- Holds the pilot's camera at the nose of a small drone, and the lugs of a 27 g action camera.
- Datum: underside of the drone's 2 mm plate, z = 0, craft centre, nose towards -y.
- The plate's nose is 28 mm wide and ends at y = -30. It has 2.2 mm holes at (±11.4, -26) and (0, -18.03).
- Pilot's camera: 14 mm wide, M2 threads 2.9 mm deep in both sides, tilt axis at y = -37.5, z = -3. It is set by hand from 0 to 45 degrees, and its rear edge on the -z side sweeps 7.9 mm about that axis.
- Action camera: on a cross bolt, M2, which the tilting camera must clear.
- A battery lies against the plane z = -3 over the rear hole.
- In a full-thrust climb the action camera presses on its lugs with 1.2 N.
- 2,000 a year.

One print does both jobs: a 3 mm slab under the plate's nose and two cheeks 14 mm apart. I choose PETG, which is tougher than most stiff filaments and suits a piece at the nose.

The cheeks are 2.7 mm thick. An M2 x 5 screw through each leaves 2.3 mm in the camera's thread, and the two screws are pivot and clamp in one.

The action camera's bolt sits at y = -28.5, z = -9, which is 10.8 mm from the pivot. The camera's rear edge sweeps 7.9 mm, so bolt and nut stay clear at every tilt.

Two bosses, 4.6 mm deep, take thread-forming screws from above. The rear tab has a through bolt, and a 1.6 mm recess sinks its 1.2 mm head clear of the battery.

The cheeks' tops lie in one plane with the plate face, and the piece prints on that plane.

CAD program (FreeCAD, mm):

```python
"""Camera stand. Its origin lies on the plate's underside, below the middle."""

import math
import FreeCAD as App
import Part
from FreeCAD import Vector

PLATE_Z = 12
M2_CLEAR = 2.2
M2_PILOT = 1.7
STACK_PITCH = 25.5  # whoop board pattern, set as a diamond
STACK_R = STACK_PITCH / math.sqrt(2)
PLATE_FILLET = 1.3
PLATE_HOLE = 4
NOSE_W, NOSE_Y = 28, -30
EAR_R = 3.6
EAR_SCREW, NOSE_SCREWS = (0, -STACK_R), [(-11.4, -26), (11.4, -26)]
STAND_T, CHEEK_T, STAND_BACK, STAND_BOSS_D, STAND_BOSS_H = 3, 2.7, -22.5, 5, 4.6
EAR_SINK = 1.6  # keeps the ear screw's head off the battery
PIVOT_Y, PIVOT_Z, PIVOT_R = -37.5, 9, 3
MOUNT_Y, MOUNT_R = -28.5, 3  # lugs for the action camera's case; an M2 bolt and its nut clear the pilot's camera at every tilt
CAM_W = 14

X = Vector(1, 0, 0)
pivot = Vector(CAM_W / 2, PIVOT_Y, PIVOT_Z - PLATE_Z)
mount = Vector(CAM_W / 2, MOUNT_Y, MOUNT_R - PLATE_Z)

# Cheeks
square = math.atan2(mount.z - pivot.z, mount.y - pivot.y) - math.pi / 2  # to the line from pivot to lug
outward = Vector(0, math.cos(square), math.sin(square))
brow, toe = pivot + outward * PIVOT_R, mount + outward * MOUNT_R
heel, crown = mount + Vector(0, MOUNT_R, 0), pivot + Vector(0, 0, PIVOT_R)
corner = Vector(heel.x, heel.y, 0)
outline = Part.Wire([
    Part.LineSegment(heel, corner).toShape(),
    Part.LineSegment(corner, crown).toShape(),
    Part.Arc(crown, pivot - Vector(0, PIVOT_R, 0), brow).toShape(),
    Part.LineSegment(brow, toe).toShape(),
    Part.Arc(toe, mount - Vector(0, 0, MOUNT_R), heel).toShape(),
])
cheek = Part.Face(outline).extrude(X * CHEEK_T)
for center in (pivot, mount):
    cheek = cheek.cut(Part.makeCylinder(M2_CLEAR / 2, CHEEK_T + 2, center - X, X))
other_cheek = cheek.mirror(Vector(0, 0, 0), X)

# Plate with the ear
plate = Part.makeBox(NOSE_W, STAND_BACK - NOSE_Y, STAND_T, Vector(-NOSE_W / 2, NOSE_Y, -STAND_T))
upright = [e for e in plate.Edges if e.BoundBox.ZLength > STAND_T / 2]
plate = plate.makeFillet(PLATE_FILLET, upright)

r = EAR_R - 0.3
back, front = EAR_SCREW[1], 2 * STAND_BACK - EAR_SCREW[1]
a, b = Vector(r, front, -STAND_T), Vector(r, back, -STAND_T)
c, d = Vector(-r, back, -STAND_T), Vector(-r, front, -STAND_T)
slot = Part.Wire([
    Part.LineSegment(a, b).toShape(),
    Part.Arc(b, Vector(0, back + r, -STAND_T), c).toShape(),
    Part.LineSegment(c, d).toShape(),
    Part.Arc(d, Vector(0, front - r, -STAND_T), a).toShape(),
])
ear = Part.Face(slot).extrude(Vector(0, 0, STAND_T))

bosses = [Part.makeCylinder(STAND_BOSS_D / 2, STAND_BOSS_H, Vector(x, y, -STAND_BOSS_H)) for x, y in NOSE_SCREWS]
stand = plate.multiFuse([ear, cheek, other_cheek] + bosses).removeSplitter()

# Screw holes
stand = stand.cut(Part.makeCylinder(M2_CLEAR / 2, STAND_T + 2, Vector(*EAR_SCREW, -STAND_T - 1)))
stand = stand.cut(Part.makeCylinder(PLATE_HOLE / 2, EAR_SINK, Vector(*EAR_SCREW, -STAND_T)))
for x, y in NOSE_SCREWS:
    stand = stand.cut(Part.makeCylinder(M2_PILOT / 2, STAND_BOSS_H + 2, Vector(x, y, -STAND_BOSS_H - 1)))

result = stand.removeSplitter()
Part.show(result)
```
